All cords of a rack power unit plug into this part, which closes the back of a body 574 x 130 mm and takes 100 N when a plug is pushed home. From its centre, seen from the front, it carries a round inlet (63 mm body, three M3 on a 75 mm circle, one of them level and to the right) at x -55, two outlets 28 x 36 mm (M3, 45 mm apart upward) at x 40 and 80, four of 24 x 32 mm (M3, 40 mm apart) at x 120 to 240, and an M6 earth stud at x 5, z 25.75. M3 threads in the folded chassis lie at x ±275, z ±33, and at x 0 and ±170, z 51.75; those in the folded cover lie at the same three x, z -54.25.

With every connector on one plane, a flat sheet does the job: 566 x 120 mm of 2 mm 5052-H32, laser cut, with no bends. A conductive conversion coat lets it earth through its screws and stud.

The outlet openings are 0.6 mm larger than the bodies, and the inlet's hole is 64 mm for its 63 mm body. Connector screws get 3.4 mm holes.

The ten fixing holes are wider, at 4 mm. The threads behind them sit in folded flanges, and the errors of two bends add up there.

Screws along both the top and the bottom edge matter for the plug load. They leave the sheet 106 mm to span upward; held at its ends alone, it would span 550 mm. How far it gives under 100 N still has to be tested.

The part in CadQuery (millimetres):

```python
"""Rear panel.

Heights count from the underside of the body, so the part's centre is at x 0, z 66.25 (MID).
Its front face is at y 0. PANEL_H is the height of the unit's front panel.
"""

import math

import cadquery as cq

PANEL_H = 132.5
MID = PANEL_H / 2
CLEAR = {3: 3.4, 4: 4.5}
WIDE_CLEAR = 4  # M3 into nuts that lie two bends apart
STUD_D = 6
T = 2
BODY_W = 574
TOP = 130
COVER_Z = 0
INSET = 12
REAR_PITCH = 66
LIP_X = [-170, 0, 170]
REAR_W, REAR_H, REAR_STUD = BODY_W - 8, 120, (5, 92)
INLET_X = -55
INLET_D = 63
INLET_PCD = 75
OUTLET_X = [40 + 40 * i for i in range(6)]
C19, C13 = (28, 36, 45), (24, 32, 40)  # IEC 60320 sheets J and F: body width, height, screw pitch
OUTLETS = [C19, C19, C13, C13, C13, C13]


def pair(pitch, middle=0):
    return [middle - pitch / 2, middle + pitch / 2]


FLANGE_X = pair(BODY_W - 2 * INSET)
REAR_HOLES = [(x, z) for x in FLANGE_X for z in pair(REAR_PITCH, MID)] + [(x, TOP - INSET) for x in LIP_X]
COVER_LIP_HOLES = [(x, COVER_Z + INSET) for x in LIP_X]
CONNECTOR_HOLES = [
    (INLET_X + INLET_PCD / 2 * math.cos(a), MID + INLET_PCD / 2 * math.sin(a))
    for a in [math.radians(120 * i) for i in range(3)]
]
CONNECTOR_HOLES += [(x, z) for x, size in zip(OUTLET_X, OUTLETS) for z in pair(size[2], MID)]


def plate(x, w, h):
    """A plate with rounded corners, at mid height of the panel."""
    return cq.Workplane("XZ").center(x, MID).rect(w, h).extrude(-T).edges("|Y").fillet(2)


def holes(places, d):
    """Cutters for round holes through the panel."""
    return cq.Workplane("XZ").pushPoints(places).circle(d / 2).extrude(-T)


panel = plate(0, REAR_W, REAR_H)
for x, (w, h, _) in zip(OUTLET_X, OUTLETS):
    panel = panel.cut(plate(x, w + 0.6, h + 0.6))

panel = (
    panel.cut(holes([(INLET_X, MID)], INLET_D + 1))
    .cut(holes([REAR_STUD], STUD_D))
    .cut(holes(CONNECTOR_HOLES, CLEAR[3]))
    .cut(holes(REAR_HOLES + COVER_LIP_HOLES, WIDE_CLEAR))
)

result = panel
```
